Design the piece that holds a wound transformer core closed. The core is a loop of loose ribbon, cut through at one short side, the joint yoke.

Sizes are from the window's centre:

- The ribbon's outside runs from x = −153.9 to +145.35 mm and across y = ±107.85 mm, with corners of 60.25 mm radius. It is 142 mm wide, and its edges must stay clear.
- The stack may come out 2.7 mm thicker, which adds 17 mm to the girth.
- On the legs, 0.5 mm of thickness is allowed. Outside the joint yoke there is 40 mm of room.
- A 15 mm tape later goes round the joint yoke at y = 0 and can hold down a loose end.
- The hanging yoke pulls with 47 N along each leg.
- It must be closed at the works, opened and closed by the transformer builder, and reopened at least once more.
- It is annealed in place at 360 °C.
- Quantity: 3,000 a year.

A strap that goes through the anneal and adds under 0.5 mm to a leg has to be thin metal. This one is a single turn of 0.3 mm grain-oriented electrical steel, as wide as the ribbon, cut by laser and rolled at four corners to the core's radius.

Its ends overlap by 18 mm on the joint yoke, so they still meet when the girth grows by 17 mm. A 90 mm tab on the lower end passes through a slot in the upper end and folds back, with its tip under the tape. The fold has an inside radius of 2 mm, which strains the sheet by 7 %. It should unroll at about 310 N, against 47 N; this is to be tested.

Four slots, 13 mm apart, let each closing fold fresh steel. A thick core starts at the second slot and still has one reopening left. The tape at y = 0 covers the tip only at the works' closing. Each later slot puts the tip 26 mm further down: on a core of nominal thickness at y = −26, −52 and −78 mm, the last standing off the yoke's rounded corner. So at each later closing the tongue must be snipped off 20 mm below its slot and its end taped down there. The slots are 95 mm long, so the tab clears their rounded ends. The lock stands under 5 mm off the ribbon.

The model, in FreeCAD:

```python
"""Outer wrap. One turn of sheet. Its tab is made flat; on the core it is fed through a slot, drawn tight and folded back."""

import FreeCAD as App
import Part
from FreeCAD import Vector
from math import cos, radians, sin, sqrt

RIBBON_W = 142
WINDOW_L, WINDOW_W, WINDOW_R = 183, 108, 6.4  # inside the main liner; joint liner, tapes and epoxy leave 180 x 105 clear for the coils
GROUP_T = 0.425
GROUPS, PACKETS = 7, 18  # groups in a packet, packets in the core
LAP_GAP = 0.05  # air between lapped ends
SHEET_T = 0.3  # liners and wrap
TAB_W, TAB_CORNER = 90, 3  # locking tab on the wrap's lower end
TAB_ROOT_Y, TAB_TIP_Y = -27, 0  # folded back, its tip lies under the yoke tape
FOLD_R, FOLD_OVER = 2, 30  # it is folded round a 4 mm rod (7 % strain), so many degrees past flat
SLOT_W, SLOT_L = 3, 95  # slots in the upper end
SLOTS, SLOT_Y, SLOT_PITCH = 4, 20, 13  # each closing takes the next slot and so folds fresh steel; so does a thick build
WRAP_END_Y = -45  # the upper end's edge
PACKET_T = GROUPS * GROUP_T
BUILD = PACKETS * PACKET_T + 2 * SHEET_T  # a leg, over liner and wrap
PACKET_SWELL = GROUP_T + LAP_GAP  # the laps add one group to each packet in the joint yoke
SWELL = PACKETS * PACKET_SWELL
PLY = SHEET_T + LAP_GAP  # from sheet to sheet in the lock
LOWER_X = -WINDOW_L / 2 - BUILD - SWELL  # outside of the wrap's lower end
UPPER_X = LOWER_X - PLY  # outside of its upper end


def outline(build, swell=0):
    """The block within the turn that lies `build` outside the window, and `swell` further out in the joint yoke."""
    corner = Vector(-WINDOW_L / 2 - build - swell, -WINDOW_W / 2 - build, 0)
    block = Part.makeBox(WINDOW_L + 2 * build + swell, WINDOW_W + 2 * build, RIBBON_W, corner)
    return block.makeFillet(WINDOW_R + build, [e for e in block.Edges if e.BoundBox.ZLength > RIBBON_W / 2])


def half_turn(build, thickness, swell, y):
    """The half of a turn on that line that lies from `y` to `y` + 2 * WINDOW_W."""
    turn = outline(build + thickness, swell).cut(outline(build, swell))
    return turn.common(Part.makeBox(3 * WINDOW_L, 2 * WINDOW_W, RIBBON_W, Vector(-1.5 * WINDOW_L, y, 0)))


def tab_line(offset=0):
    """The locked tab, `offset` outward from its middle: root, loop round the first slot's edge, and tongue lying on the upper end."""
    x, r, over = LOWER_X + SHEET_T / 2, FOLD_R + SHEET_T / 2, radians(FOLD_OVER)
    slope = 2 * (r * cos(over) - PLY) / sin(over)
    loop_y = SLOT_Y + LAP_GAP - sqrt(FOLD_R**2 - (FOLD_R - LAP_GAP)**2)
    heel_y = loop_y - 2 * r * sin(over) - slope * cos(over)

    def on_loop(angle):
        a = radians(angle)
        return Vector(x - r + (r + offset) * cos(a), loop_y + (r + offset) * sin(a), 0)

    def on_heel(angle):
        a = radians(angle)
        return Vector(x - 2 * PLY - r + (r - offset) * cos(a), heel_y + (r - offset) * sin(a), 0)

    turn = 180 + FOLD_OVER
    root = Vector(x + offset, TAB_ROOT_Y, 0)
    tip = Vector(x - 2 * PLY - offset, TAB_TIP_Y, 0)
    return [
        Part.LineSegment(root, on_loop(0)).toShape(),
        Part.Arc(on_loop(0), on_loop(turn / 2), on_loop(turn)).toShape(),
        Part.LineSegment(on_loop(turn), on_heel(FOLD_OVER)).toShape(),
        Part.Arc(on_heel(FOLD_OVER), on_heel(FOLD_OVER / 2), on_heel(0)).toShape(),
        Part.LineSegment(on_heel(0), tip).toShape(),
    ]


def slot(y):
    """A slot through the upper end, centred on `y`."""
    r, low, high = SLOT_W / 2, (RIBBON_W - SLOT_L + SLOT_W) / 2, (RIBBON_W + SLOT_L - SLOT_W) / 2
    a, b = Vector(UPPER_X, y - r, low), Vector(UPPER_X, y + r, low)
    c, d = Vector(UPPER_X, y + r, high), Vector(UPPER_X, y - r, high)
    edges = [
        Part.Arc(a, Vector(UPPER_X, y, low - r), b).toShape(),
        Part.LineSegment(b, c).toShape(),
        Part.Arc(c, Vector(UPPER_X, y, high + r), d).toShape(),
        Part.LineSegment(d, a).toShape(),
    ]
    return Part.Face(Part.Wire(edges)).extrude(Vector(SHEET_T, 0, 0))


locked = True

if locked:
    tip_y = TAB_TIP_Y
    inner, outer = tab_line(-SHEET_T / 2), tab_line(SHEET_T / 2)
    root, tip = [Part.LineSegment(inner[i].Vertexes[i].Point, outer[i].Vertexes[i].Point).toShape() for i in (0, -1)]
    profile = Part.Wire(inner + [tip] + outer[::-1] + [root])
    tab = Part.Face(profile).extrude(Vector(0, 0, TAB_W))
else:
    length = sum(e.Length for e in tab_line())
    tip_y = TAB_ROOT_Y + length
    tab = Part.makeBox(SHEET_T, length, TAB_W, Vector(LOWER_X, TAB_ROOT_Y, 0))
tab.translate(Vector(0, 0, (RIBBON_W - TAB_W) / 2))

wrap = half_turn(BUILD - SHEET_T, SHEET_T, SWELL, -2 * WINDOW_W)
wrap = wrap.fuse(half_turn(BUILD - SHEET_T, SHEET_T, SWELL + PLY, 0))
# The ends overlap on the joint yoke
wrap = wrap.cut(Part.makeBox(SHEET_T, -TAB_ROOT_Y, RIBBON_W, Vector(LOWER_X, TAB_ROOT_Y, 0)))
wrap = wrap.fuse(Part.makeBox(SHEET_T, -WRAP_END_Y, RIBBON_W, Vector(UPPER_X, WRAP_END_Y, 0))).removeSplitter()
for k in range(SLOTS):
    wrap = wrap.cut(slot(SLOT_Y + SLOT_W / 2 - k * SLOT_PITCH))
wrap = wrap.fuse(tab).removeSplitter()
corners = [
    e for e in wrap.Edges
    if isinstance(e.Curve, (Part.Line, Part.LineSegment))
    and e.BoundBox.XLength > SHEET_T / 2
    and abs(e.CenterOfMass.y - tip_y) < PLY
]
wrap = wrap.makeFillet(TAB_CORNER, corners)

result = wrap
Part.show(result)
```
